- Inside a shallow electronics box on a camera boom, two of these hold the hood on; 20 a year.
- The box has a 6.35 mm aluminium back plate and a 1.9 mm sheet hood. With the hood shut, its inner face must stop 86.1 mm from the plate. A foam gasket round the rim is then squeezed from 5 mm to 3.5 mm.
- Datum: the middle of the back plate. The posts stand at (0, 95) and (22, −20).
- A circuit board covers x = −70 to 10, y = −48 to 72, and needs 3 mm of air round it.
- The hood is taken off from the front with one key, and often. Nothing may project behind the plate.
- Vibration from the boom; damp air.

This post is a stop as well as an anchor. The hood lands on its end, so its length of 86.1 mm decides how far the gasket is squeezed, however hard the screw is tightened.

I saw it from 14 mm round 6061 bar. The second post stands 12 mm from the board's edge, so its 7 mm radius leaves 5 mm of air. A 20 mm bar would leave only 2 mm.

The front end has an M6 thread, 13 mm deep, for an M6 × 12 screw. The wall round it is 4 mm thick. A smaller thread would wear sooner under frequent opening.

The other end is welded to the back plate. That leaves the plate's rear face free of screw heads and gives vibration nothing to loosen. Plate and post are the same alloy, so they weld and paint together.

The model, in CadQuery:

```python
"""Boom box post, drawn about its own axis: z = 0 is the welded end, on the back plate's front face."""

import cadquery as cq

T2 = 1.9
METRIC = {3: (0.5, 2.5, 3.4, 5.5, 2.5), 4: (0.7, 3.3, 4.5, 7, 3), 5: (0.8, 4.2, 5.5, 8.5, 4), 6: (1, 5, 6.6, 10, 5),
          8: (1.25, 6.8, 9, 13, 6), 10: (1.5, 8.5, 11, 16, 8), 12: (1.75, 10.2, 13.5, 18, 10), 16: (2, 14, 17.5, 24, 14)}
BOOM_BOX_D = 88


def thread(body, d, depth):
    """A blind tapped hole, drilled two pitches deeper."""
    pitch, drill = METRIC[d][:2]
    return (
        body.faces(">Z").workplane().hole(d, depth)
        .faces(">Z").workplane().hole(drill, depth + 2 * pitch)
    )


post = cq.Workplane("XY").circle(14 / 2).extrude(BOOM_BOX_D - T2)
post = thread(post, 6, 13)

result = post
```
